A safety laser scanner looks out over the corner of a field robot. This part carries it from the end of a bar.

Datum: the scanner's axis at its underside; x forward, z up.

- The scanner and its sun shield weigh 0.9 kg. Two M4 threads, 9 mm deep, are at x ±39.6, y 0. The scanner's base is 84 mm wide, 127 mm long and turned 45° from x; with the shield it stands 78 mm tall.
- The bar's end face is at x −114 and spans y 40 to 65, z 5 to 25. It has two M5 threads at y 46.5 and 58.5, z 15.
- A turning leg sweeps the space below z −9, screw heads included.
- Allow shocks of 5 g. The tyres shake the robot at up to 33 Hz, and the scan plane must stay steady.
- Outdoors, with mud and rain.
- 100 a year are needed.

Only 9 mm lies between scanner and leg, so the seat has to be thin and still stiff. I use 5 mm S355: with 2.2 mm screw heads below, 1.8 mm stays free.

The scanner hangs about 100 mm from the bar. On the 58 mm wide neck, its 0.9 kg and the plate's own 0.5 kg at 5 g give 6.6 N m, or 27 MPa. Stiffness decides the material. The scanner is tall and rocks as the plate bends, with a radius of gyration of about 55 mm about the plate. So as a plain cantilever the steel seat comes to about 64 Hz, and aluminium of the same thickness to only about 41, too near the tyres' 33.

A 4 mm steel seat would come to only about 47 Hz, too soft to keep the scan plane steady. Twist will lower all these figures, so the seat needs a shake test.

The piece is laser-cut with one fold. A flange turned up at the back lies flat on the bar's end and has two 5.5 mm holes. The plate widens into a head with 45° edges, in line with the scanner, with two 4.5 mm holes. Outer corners are rounded, and black powder coat protects the steel.

The part in FreeCAD (millimetres):

```python
"""Scanner seat."""

import math
import FreeCAD as App
import Part
from FreeCAD import Vector

HOUSING_W = 110
MODULE_Z = 562
BAR_W = 25
BAR_H = 20
BAR_X1 = 112
BAR_END_SCREWS = (-6, 6)
BAR_Y, BAR_Z = -(HOUSING_W + BAR_W) / 2, MODULE_Z - BAR_H / 2
SCANNER_X = 226
SCANNER_Y = -120
SCANNER_Z = 537
SCANNER_W = 84
SCANNER_TURN = -45  # the scanner looks out over the robot's corner: its 270 degrees run along one flank and one end
SEAT_T, SEAT_SIDES, SEAT_FLANGE = 5, (-88, -30), 19
SCANNER_SCREWS = [(-28, -28), (28, 28)]
CLEAR = {3: 3.4, 4: 4.5, 5: 5.5, 6: 6.6, 8: 9, 12: 13}  # ISO 273 clearance holes


def cos(angle):
    return math.cos(math.radians(angle))


def drill(shape, places, d, depth, down):
    """Holes that go down from each place."""
    return shape.cut([Part.makeCylinder(d / 2, depth, place, down) for place in places])


def flange(x, y0, y1, length, t, corner):
    """A bend and the flat after it."""
    top = t + length
    inside, outside = t * cos(45), 2 * t * cos(45)

    def p(px, pz):
        return Vector(px, y0, pz)

    profile = Part.Wire([
        Part.Arc(p(x, -t), p(x - outside, t - outside), p(x - 2 * t, t)).toShape(),
        Part.LineSegment(p(x - 2 * t, t), p(x - 2 * t, top)).toShape(),
        Part.LineSegment(p(x - 2 * t, top), p(x - t, top)).toShape(),
        Part.LineSegment(p(x - t, top), p(x - t, t)).toShape(),
        Part.Arc(p(x - t, t), p(x - inside, t - inside), p(x, 0)).toShape(),
        Part.LineSegment(p(x, 0), p(x, -t)).toShape(),
    ])
    solid = Part.Face(profile).extrude(Vector(0, y1 - y0, 0))
    tips = [e for e in solid.Edges if abs(e.CenterOfMass.z - top) < 0.01 and e.Length < t + 0.01]
    return solid.makeFillet(corner, tips)


tip, back = SCANNER_W * cos(SCANNER_TURN), BAR_X1 + 2 * SEAT_T - SCANNER_X
outer, inner = (y - SCANNER_Y for y in SEAT_SIDES)

corners = [(back, outer), (-tip - outer, outer), (0, -tip), (tip, 0), (tip - inner, inner), (back, inner)]
outline = Part.makePolygon([Vector(x, y, -SEAT_T) for x, y in corners + corners[:1]])
plate = Part.Face(outline).extrude(Vector(0, 0, SEAT_T))
# every upright edge but the two at the bend
upright = [e for e in plate.Edges if e.BoundBox.ZLength > SEAT_T / 2 and e.CenterOfMass.x > back + 1]
plate = plate.makeFillet(8, upright)

seat = plate.fuse(flange(back, outer, inner, SEAT_FLANGE, SEAT_T, 5)).removeSplitter()

turn = App.Rotation(Vector(0, 0, 1), SCANNER_TURN)
scanner_holes = [turn.multVec(Vector(x, y, 0)) for x, y in SCANNER_SCREWS]
seat = drill(seat, scanner_holes, CLEAR[4], SEAT_T, Vector(0, 0, -1))

seat_back = Vector(BAR_X1 + SEAT_T - SCANNER_X, BAR_Y - SCANNER_Y, BAR_Z - SCANNER_Z)
bar_holes = [seat_back + Vector(0, y, 0) for y in BAR_END_SCREWS]
seat = drill(seat, bar_holes, CLEAR[5], SEAT_T, Vector(-1, 0, 0))

result = seat
Part.show(result)
```
